This piece carries a relay's magnet and returns its flux from a 6 mm core to a rocking armature 20 mm wide. Take the core's axis and the face the coil stands on as datum: the core has a 4 mm tail, the coil is 21.5 mm across, and the armature's hinge line lies 13.5 mm behind and 17.7 mm up, where it must also be kept from sliding. In front, an insulating board has its face at 17.7 mm, M2 screws 12.6 mm either side and 5.7 mm up, and a 2 mm hole and a slot 9.1 mm either side and 4.2 mm up for location. A lug on the coil, 10.9 mm wide, hangs 1.4 mm below the datum face from 7.5 to 12 mm in front. Magnet and armature weigh 52 g, centred about 1 mm behind the core's axis, and must survive 100 g; the case allows 16.1 mm either side, and 200,000 a year are needed.

One stamping of 1.9 mm DC01 strip, bent up at both ends, makes seat, hinge and mounting. At 20 mm wide the back has 38 mm² of steel against the core's 28 mm², so the core limits the flux before the yoke does.

The armature rocks on the top outer edge of the back. Two horns, 3 mm wide and 3 mm high, stand at its ends and keep the armature in place.

In front, two ears rise to the screws, with an 11 mm opening between them for the coil's lug. A 100 g shock puts 51 N about 18 mm behind them. With 6.5 mm of width at the narrowest place below each screw eye, the stress is about 115 MPa, under the steel's yield of about 140 MPa.

Half-sheared dowels, 1.95 mm across and 1 mm high, locate the board without extra pieces. The core's hole is 4.1 mm.

CAD program (build123d, mm):

```python
"""Yoke. The armature rocks on the top edge of its back, between the two horns; half-sheared dowels locate the contact board."""

from build123d import *

PILLAR_X = 12.6
PILLAR_Z = 11
SCREW_HOLE = 2.5
YOKE_T, YOKE_W, YOKE_BEND_R = 1.9, 20, 1
YOKE_Z, HINGE_Y, HINGE_Z = 3.4, 37, 23
HORN_W, HORN_H = 3, 3  # in a knock the cover stops the armature before it clears them
EAR_ROOT, EAR_IN, EAR_OUT, EAR_R = 5.5, 7.8, 12.5, 3.2  # wide enough for a shock of 100 g
DOWEL_X = 9.1
DOWEL_Z = 9.5
DOWEL_D = 1.95
DOWEL_H = 1
COIL_Y = 23.5
CORE_HOLE = 4.1
LUG_REACH = 12
LUG_L = 4.5
FOOT_TOP = YOKE_Z + YOKE_T
BOARD_Y = 4.2
BOARD_T = 1.6
BOARD_BACK = BOARD_Y + BOARD_T
FOOT_FRONT = BOARD_BACK + YOKE_T + YOKE_BEND_R - COIL_Y
FOOT_BACK = HINGE_Y - YOKE_T - YOKE_BEND_R - COIL_Y


def mirrored(half):
    return half + [(-x, y, r) for x, y, r in reversed(half)]


def outline(corners):
    """A face from its corners, each (x, y, radius)."""
    with BuildSketch(mode=Mode.PRIVATE) as face:
        Polygon(*[(x, y) for x, y, _ in corners], align=None)
        for x, y, r in corners:
            if r:
                fillet(face.vertices().sort_by_distance((x, y, 0))[0], r)
    return face.sketch


def stepped(start, *steps, bore=0):
    """A round piece along z from start, each step (diameter, length)."""
    with BuildPart(mode=Mode.PRIVATE) as piece:
        for d, length in steps:
            with BuildSketch(Plane.XY.offset(start)):
                Circle(d / 2)
                if bore:
                    Circle(bore / 2, mode=Mode.SUBTRACT)
            extrude(amount=length)
            start += length
    return piece.part


def yoke_edges():
    """One side of the yoke's ear (x, z), foot (x, y) and back (x, z), from the core's seat."""
    eye, side, top = PILLAR_Z - FOOT_TOP, YOKE_W / 2, HINGE_Z - FOOT_TOP
    ear = [(EAR_ROOT, YOKE_BEND_R, 0), (EAR_IN, eye + EAR_R, 1), (PILLAR_X + EAR_R, eye + EAR_R, 2.5),
           (PILLAR_X + EAR_R, eye - EAR_R, 2.5), (EAR_OUT, eye - EAR_R, 0.7), (EAR_OUT, YOKE_BEND_R, 0)]
    foot = [(EAR_ROOT, LUG_L - LUG_REACH + 1, 1), (EAR_ROOT, FOOT_FRONT, 0), (EAR_OUT, FOOT_FRONT, 0),
            (EAR_OUT, FOOT_FRONT + 6, 1), (side, FOOT_FRONT + 9, 1), (side, FOOT_BACK, 0)]
    back = [(side, YOKE_BEND_R, 0), (side, top + HORN_H, 1), (side - HORN_W, top + HORN_H, 0.5), (side - HORN_W, top, 0.1)]
    return ear, foot, back


ear, foot, back = yoke_edges()
with BuildPart() as yoke:
    extrude(outline(mirrored(foot)), -YOKE_T)
    Hole(CORE_HOLE / 2)
    for y, way in ((FOOT_FRONT, -1), (FOOT_BACK, 1)):
        ends = yoke.faces().filter_by(Axis.Y).filter_by_position(Axis.Y, y - 0.01, y + 0.01)
        revolve(ends, Axis((0, y, YOKE_BEND_R), (way, 0, 0)), 90)
    with BuildSketch(Plane.XZ.offset(COIL_Y - HINGE_Y)):
        add(outline(mirrored(back)))
    extrude(amount=YOKE_T)
    seat = Plane.XZ.offset(COIL_Y - BOARD_BACK)
    with BuildSketch(seat):
        add(outline(ear))
        with Locations((PILLAR_X, PILLAR_Z - FOOT_TOP)):
            Circle(SCREW_HOLE / 2, mode=Mode.SUBTRACT)
        mirror(about=Plane.YZ)
    extrude(amount=YOKE_T, dir=(0, 1, 0))
    with Locations(seat), Locations((-DOWEL_X, DOWEL_Z - FOOT_TOP), (DOWEL_X, DOWEL_Z - FOOT_TOP)):
        add(stepped(0, (DOWEL_D, DOWEL_H)))
        add(stepped(-YOKE_T, (DOWEL_D, DOWEL_H)), mode=Mode.SUBTRACT)

result = yoke.part
```
